In a 4 kW motor, the stator's enamelled wires must be kept off the sharp steel of the slots.
- The core is 120 mm long with 24 slots. Measured from the motor axis, each slot runs from radius 44 to 59.5 mm, is 6.7 mm wide at the inner end and 10.8 mm at the outer, and has 3 mm radii in its outer corners.
- Each slot takes 70 wires of 0.95 mm, drawn in from the bore side through a 2.8 mm mouth.
- A separate closing strip lies inside the part at the mouth and reaches out to radius 50 mm.
- Wires work at up to 380 V. The surface path from wire to core must be 5 mm or more everywhere, the slot ends included.
- Service at up to 120 °C; the wound core is varnished.
- 480,000 a year.

The part has to insulate the slot without taking the room of the wires, so I use 0.25 mm polyester film. It lines the slot's back and both sides and stays open toward the bore, where the wires come in.

The outside follows the slot, with 3 mm corners, so the film lies flat on the steel and doesn't bridge the corners. The sides end at radius 44 mm, level with the slot's inner end. The closing strip then overlaps them by 6 mm, which gives the surface path at the mouth.

At the ends the liner stands 6 mm out of the core on each side, so it is 120 + 12 = 132 mm long. That meets the 5 mm path with 1 mm to spare for a liner that shifts during winding.

At 480,000 a year, blanks are cut on a steel-rule die and the two sides are folded hot over a form. The section is the same along the whole length, so one form does it.

CAD program (OpenSCAD, mm):

```openscad
// Slot liner.

$fn = 96;

CORE_L = 120;
SLOTS = 24;
TOOTH_W = 4.8;
SLOT_FROM = 44;
SLOT_TO = 59.5;
SLOT_CORNER = 3;
LINER_T = 0.25;
CUFF = 6;

function lean(height, angle) = height * tan(angle);

// Half the width of a stator slot between its parallel teeth.
function slot_half(radius, inset = 0) =
    lean(radius, 180 / SLOTS) - (TOOTH_W / 2 + inset) / cos(180 / SLOTS);

module slot(start, inset = 0) {
    corner = SLOT_CORNER - inset;
    corner_x = SLOT_TO - SLOT_CORNER;
    corner_y = slot_half(corner_x, SLOT_CORNER);
    half = slot_half(start, inset);

    hull() {
        polygon([
            [start, -half],
            [corner_x, -corner_y],
            [corner_x, corner_y],
            [start, half]
        ]);
        for (side = [-1, 1])
            translate([corner_x, side * corner_y])
                circle(r = corner);
    }
}

linear_extrude(height = CORE_L + 2 * CUFF)
    difference() {
        slot(SLOT_FROM);
        slot(SLOT_FROM - 1, LINER_T);
    }
```
